Two heating zones lie end to end under a reflow oven's belt. One part, turned round for the second, bounds each: 800 a year. Origin: zone centre on the chamber's floor; x toward the tunnel's mouth, mm.

- Chamber: 328.4 between side walls, which run on to x 245 above z 78.2. Shoulder screws (7) at x 167, y ±80; the floor slides 2 past them when hot, and must stay wipeable.
- Grid, 464 x 326: underside z 79, M4 at x ±218, y ±156. It bears 15 N.
- Heater: x ±180, z 49. Its rest has a foot 36 to 50 in front of centre, whichever way the part faces.
- Beyond the zone: 25 insulation, screwed at y ±100, z 39.5; casing edge x 239, z 76.7; curtain x 242. Keep flux and fallen parts off these.
- Support rods (6): y 0, ±85.7, underside z 79.8. Belt underside z 85.8.
- Guide plate: from x 249, top z 82.8.

Air 300 °C, heater 530 °C, flux vapour.

The chamber already has side walls, so this part only needs a floor, two ends and what joins them. One strip of 0.8 mm 304 does it in five folds, and stays bare for the heat and flux. It is welded into the chamber, tight along the outer end.

The ends stand at x ±207, which leaves 27 mm beside the heater. The inner one has a 25 mm flange for the grid.

The outer one runs on as a sill to x 245, over the insulation, 1.5 above the casing's edge and 3 past the curtain. Drips and parts stay on steel. A lip 3.8 high stops them at the end; it is level with the guide plate and 3 below the belt. Three notches, 6.6 wide, let the rods through. They also cut through the sill, back to x 242.6, so flux can run out under the rods; it falls 3.6 outside the casing's edge.

The floor is cut open over 290 x 286, so a cloth reaches the chamber. Two bars remain, 43 either side of centre. Turned round, the part still offers one to the heater's rest. The screws pass through slots, as in the chamber's floor.

CAD program (build123d, mm):

```python
"""Lower zone box. Its outer wall shuts the liner's end, and runs on as a sill over the end board and the casing's edge, so that flux and fallen parts stay on steel."""

import math
from build123d import *

THIN = 0.8  # liners and casing
PLATE = 5
CLEAR = {3: 3.4, 3.5: 4, 4: 4.5, 5: 5.5, 6: 6.6, 8: 8.4, 10: 11, 12: 13, 14: 14.5}  # clearance hole for each thread
WELD_NUTS = {4: (6, 9, 3.5), 6: (8, 11, 5), 10: (12.5, 17, 8), 12: (14.8, 19, 10)}  # DIN 929: hole for the pilot, across flats, height
PILOT = 2.6  # for tapping screws 3.5
BASE_H = 205
HOOD_GAP = 3
LINER_W = 330
LINER_Y = LINER_W / 2
LOWER_H = 109
SILL_X = 478  # the lower chamber runs out through the casing, and ends beyond the curtains
POST_Y = 80
POSTS = [(x, y) for x in (-400, 400) for y in (-POST_Y, POST_Y)]
GROWTH, GROWTH_SLOT = 2.5, 8.4  # each end of a liner grows 2.1 from 20 to 300 C
LOWER_BOX_L, LOWER_BOX_H, LOWER_BOX_X, LOWER_BOX_FLANGE = 414, 79, 233, 25
LOWER_BOX_WINDOW = (290, 286)
AIR_PLATE_W = 326
LOWER_PLATE_SCREWS = [(side * (LOWER_BOX_L / 2 + 11), y) for side in (-1, 1) for y in (-156, 156)]  # beside the belt
REST_Y, REST_FOOT = -50, 14
LOWER_END_SCREWS = [(y, LOWER_BOX_H / 2) for y in (-100, 100)]
SEAL_GAP = 8
LOWER_Z = BASE_H + HOOD_GAP - SEAL_GAP - LOWER_H
SHAFT_Z = 154
BELT_W = 300
BELT_WIRE = 1.4
BELT_SPACES = 7
SPACE = BELT_W / BELT_SPACES
WHEEL_R = 24.3
BELT_Z = SHAFT_Z + WHEEL_R
ROD_D = 6
ROD_YS = (-2 * SPACE, 0, 2 * SPACE)
ROD_Z = BELT_Z - BELT_WIRE / 2 - ROD_D / 2


def at_x(x):
    return Plane.YZ.offset(x)


def at_z(z):
    return Plane.XY.offset(z)


def inset(points, t):
    """The line that runs t to the left of the given one."""
    line = [Vector(p) for p in points]
    lefts = [(b - a).normalized().rotate(Axis.Z, 90) for a, b in zip(line, line[1:])]
    return [p + (m + n) * (t / (1 + m.dot(n))) for p, m, n in zip(line, [lefts[0], *lefts], [*lefts, lefts[-1]])]


def fold(plane, points, t, length):
    """Folded sheet, centred on the plane. The points run along one face with the metal to their left; bends have an inside radius of t."""
    line, other = [Vector(p) for p in points], inset(points, t)
    with BuildSketch() as profile:
        Polygon(*line, *reversed(other), align=None)
        for k in range(1, len(line) - 1):
            turns_left = (line[k] - line[k - 1]).cross(line[k + 1] - line[k]).Z > 0
            outside, inside = (line[k], other[k]) if turns_left else (other[k], line[k])
            fillet(profile.vertices().sort_by_distance(inside)[0], t)
            fillet(profile.vertices().sort_by_distance(outside)[0], 2 * t)
    extrude(plane.offset(-length / 2) * profile.sketch, length, dir=plane.z_dir)


def pad(size, z0, z1, radius=0, points=((0, 0),), plane=Plane.XY, mode=Mode.ADD):
    """Rectangles on the plane, extruded from z0 to z1."""
    with BuildSketch(plane.offset(z0)) as outline:
        with Locations(*points):
            if radius:
                RectangleRounded(*size, radius)
            else:
                Rectangle(*size)
    extrude(outline.sketch, z1 - z0, dir=plane.z_dir, mode=mode)


def boss(d, z0, z1, points=((0, 0),), plane=Plane.XY, mode=Mode.ADD):
    """Circles on the plane, extruded from z0 to z1."""
    with BuildSketch(plane.offset(z0)) as outline:
        with Locations(*points):
            Circle(d / 2)
    extrude(outline.sketch, z1 - z0, dir=plane.z_dir, mode=mode)


def pierce(plane, points, d, depth=PLATE):
    boss(d, -depth, depth, points, plane, Mode.SUBTRACT)


def window(plane, points, size, radius=0, depth=PLATE):
    pad(size, -depth, depth, radius, points, plane, Mode.SUBTRACT)


def slots(plane, points, length, width, rotation=0):
    with BuildSketch(plane) as outline:
        with Locations(*points):
            SlotOverall(length, width, rotation=rotation)
    extrude(outline.sketch, PLATE, both=True, mode=Mode.SUBTRACT)


def growth_slots(plane, screws, dx=0):
    """Cold, each screw stands at the outer end of its slot."""
    slots(plane, [(x - math.copysign(GROWTH / 2, x) + dx, y) for x, y in screws], GROWTH_SLOT + GROWTH, GROWTH_SLOT)


wall, edge, top = LOWER_BOX_L / 2, LOWER_BOX_L / 2 + LOWER_BOX_FLANGE, LOWER_BOX_H - THIN
sill, lip = SILL_X - LOWER_BOX_X, ROD_Z - LOWER_Z - THIN
with BuildPart() as box:
    fold(Plane.XZ, [(-edge, top), (-wall, top), (-wall, 0), (wall, 0), (wall, top), (sill, top), (sill, lip)], THIN, LINER_W - 2 * THIN)
    window(Plane.YZ, [(-LINER_Y, 0), (LINER_Y, 0)], (LINER_W - AIR_PLATE_W, 6 * THIN), depth=edge)  # clears the liner's bends
    window(at_z(top), [(sill, y) for y in ROD_YS], (6 * THIN, CLEAR[ROD_D]))  # the support rods slide in these
    growth_slots(Plane.XY, POSTS[2:], -LOWER_BOX_X)
    with BuildSketch() as floor:  # open, so that flux is wiped off the liner; the heater's rest stands on either bar
        Rectangle(*LOWER_BOX_WINDOW)
        with Locations(*[(0, side * (REST_Y + REST_FOOT / 2)) for side in (-1, 1)]):
            Rectangle(LOWER_BOX_L, 2 * REST_FOOT, mode=Mode.SUBTRACT)
        fillet(floor.vertices(), 8)
    extrude(amount=THIN, mode=Mode.SUBTRACT)
    pierce(at_z(top), LOWER_PLATE_SCREWS, WELD_NUTS[4][0])
    pierce(at_x(wall), LOWER_END_SCREWS, PILOT)

result = box.part
```
